- Closes the rear of a hand-held blast gun's air valve and backs up its spring. It comes out for servicing.
- Datum: the body's flat mouth, 22 mm across.
- Body: tapped M14 × 1.5, 19 mm deep, with a 12.5 mm bore beyond.
- Seal: copper ring, 14.2 mm bore, 18 mm outside, 1.5 mm thick, on the mouth.
- Spring: 8 mm outside. It stands on the valve stem 31.5 mm inside the mouth and must be 22.5 mm long with the valve shut.
- The stem moves 4 mm toward the cap; its tail then comes to 23.5 mm from the mouth.
- Air at 7.6 bar, with some moisture; spring force up to 22 N.
- 2,000 a year.

The end load is 0.76 × π/4 × 14² = 117 N from the air plus 22 N from the spring, so strength is no problem. I choose C360 brass, which turns fast and doesn't rust in damp air. It is turned from 19 mm hexagon bar, so the spanner flats come free; the 21.9 mm corners stay within the 22 mm mouth. The head is 5 mm high.

The shank is 19 mm long. With the ring under the head it reaches 17.5 mm into the body, 6 mm clear of the stem's tail at full travel.

An 8.5 mm pocket in its end guides the spring. To give 22.5 mm of spring length the floor must lie 9 mm inside the mouth, which makes the pocket 8.5 mm deep.

Under the head, a plain 14 mm pilot, 1.2 mm long, centres the copper ring. A 3 mm relief follows, so that the threading tool can run out.

CAD program (CadQuery, mm):

```python
"""Valve cap.

z = 0 is the underside of the head, one ring's thickness (1.5 mm) outside the body's mouth; the shank points to -z.
BOSS_TOP (the mouth) and POPPET_TOP (the spring's seat on the stem) are both measured along the valve from a point further inside the body.
"""

import cadquery as cq

BOSS_TOP = 47
POPPET_TOP = 15.5
SPRING_FITTED = 22.5
PLUG_D, PLUG_PITCH, PLUG_L, PLUG_AF, PLUG_H, PLUG_POCKET, WASHER_T = 14, 1.5, 19, 19, 5, 8.5, 1.5
WASHER_CRUSH = 0.3


def threaded_end(d, pitch, length, washer):
    """A male thread below z = 0, with a chamfer, a relief two pitches wide, and a pilot that centres the sealing washer."""
    root, pilot = d / 2 - 0.75 * pitch, washer - WASHER_CRUSH
    return (
        cq.Workplane("XZ")
        .polyline([
            (0, -length), (root, -length), (d / 2, 0.75 * pitch - length), (d / 2, -pilot - 2 * pitch), (root, -pilot - 2 * pitch),
            (root, -pilot), (d / 2, -pilot), (d / 2, 0), (0, 0),
        ])
        .close()
        .revolve(360, (0, 0, 0), (0, 1, 0))
    )


floor = POPPET_TOP + SPRING_FITTED - BOSS_TOP - WASHER_T
pocket = cq.Workplane("XY", origin=(0, 0, -PLUG_L)).circle(PLUG_POCKET / 2).extrude(floor + PLUG_L)

result = (
    cq.Workplane("XY")
    .polygon(6, PLUG_AF, circumscribed=True)
    .extrude(PLUG_H)
    .rotate((0, 0, 0), (0, 0, 1), 30)
    .union(threaded_end(PLUG_D, PLUG_PITCH, PLUG_L, WASHER_T))
    .cut(pocket)
)
```
